Beside an aisle doorway, a small plastic guide keeps the foot of a sliding door in line. This part holds the guide on the door post, just above the floor. Datum: the floor and the post's face, in mm.

- Post: two tapped M6 holes, one above the other, 35 and 63 above the floor. Bolts have washers 18 across.
- Guide: base 40 x 30, its underside 6 above the floor, held from above by two M5 bolts 22 apart, 37 in front of the post. They reach 5.5 below the guide's underside.
- The guide's back edge can come within 13.5 of the post.
- The door's foot, with its screw heads, passes 16 in front of the post.
- Height adjustable by 3 either way.
- Load: 130 N toward or away from the post, 15 above the floor.
- Two a door, 2,000 a year; painted.

The guide's bolts come from above and there is no room for nuts under it, so the threads have to be in the bracket itself. That sets the thickness: 5 mm of S235 gives an M5 bolt six pitches and leaves 1 mm to the floor.

It is an angle 40 wide, laser cut and bent once to an inside radius of 5. The foot reaches 46 forward, under the whole guide at its middle setting, and its flat begins 10 from the post, clear of the guide's nearest setting. The leg is 78 high and has two upright slots with 6 of travel. With washer and bolt head it stands less than 11 off the post, 5 short of the door's foot.

Stress is low: 130 x 20 = 2,600 N mm at the lower slot, where 33.4 mm of width remains, gives 19 MPa. The holes are tapped after bending and masked when the bracket is powder coated.

The part in CadQuery (millimetres):

```python
"""Guide bracket. The post's face is at y = 0, with the door toward -y; z runs up from the foot's underside, 1 above the floor."""

import cadquery as cq

THICK, PLATE = 3, 5
CLEAR = {3: 3.4, 4: 4.5, 5: 5.5, 6: 6.6}  # clearance holes
DEPTH = 25
RAIL_T = 19
RAIL_Y = DEPTH
FRAME_Y = RAIL_Y + RAIL_T + PLATE  # the post's face, measured back from the door's front, as is GUIDE_Y
ADJUST = 6
GUIDE_L = 40
GUIDE_SCREWS = 22
GUIDE_SCREW_Y = -14.5
GUIDE_Y = DEPTH + THICK / 2
BRACKET_FOOT, BRACKET_LEG, POST_SCREWS = 46, 78, (34, 62)

# The section of the bent sheet, with an inner radius of its thickness
bracket = (
    cq.Workplane("YZ")
    .moveTo(-BRACKET_FOOT, 0)
    .lineTo(-2 * PLATE, 0)
    .tangentArcPoint((0, 2 * PLATE), relative=False)
    .lineTo(0, BRACKET_LEG)
    .lineTo(-PLATE, BRACKET_LEG)
    .lineTo(-PLATE, 2 * PLATE)
    .tangentArcPoint((-2 * PLATE, PLATE), relative=False)
    .lineTo(-BRACKET_FOOT, PLATE)
    .close()
    .extrude(GUIDE_L / 2, both=True)
    .edges("|Y and >Z")
    .fillet(4)
)

slots = (
    cq.Workplane("XZ")
    .pushPoints([(0, z) for z in POST_SCREWS])
    .slot2D(ADJUST + CLEAR[6], CLEAR[6], 90)
    .extrude(PLATE)
)
screws = (
    cq.Workplane("XY")
    .pushPoints([(k * GUIDE_SCREWS / 2, GUIDE_Y + GUIDE_SCREW_Y - FRAME_Y) for k in (-1, 1)])
    .circle(2.5)  # tapped M5
    .extrude(PLATE)
)

result = bracket.cut(slots).cut(screws)
```
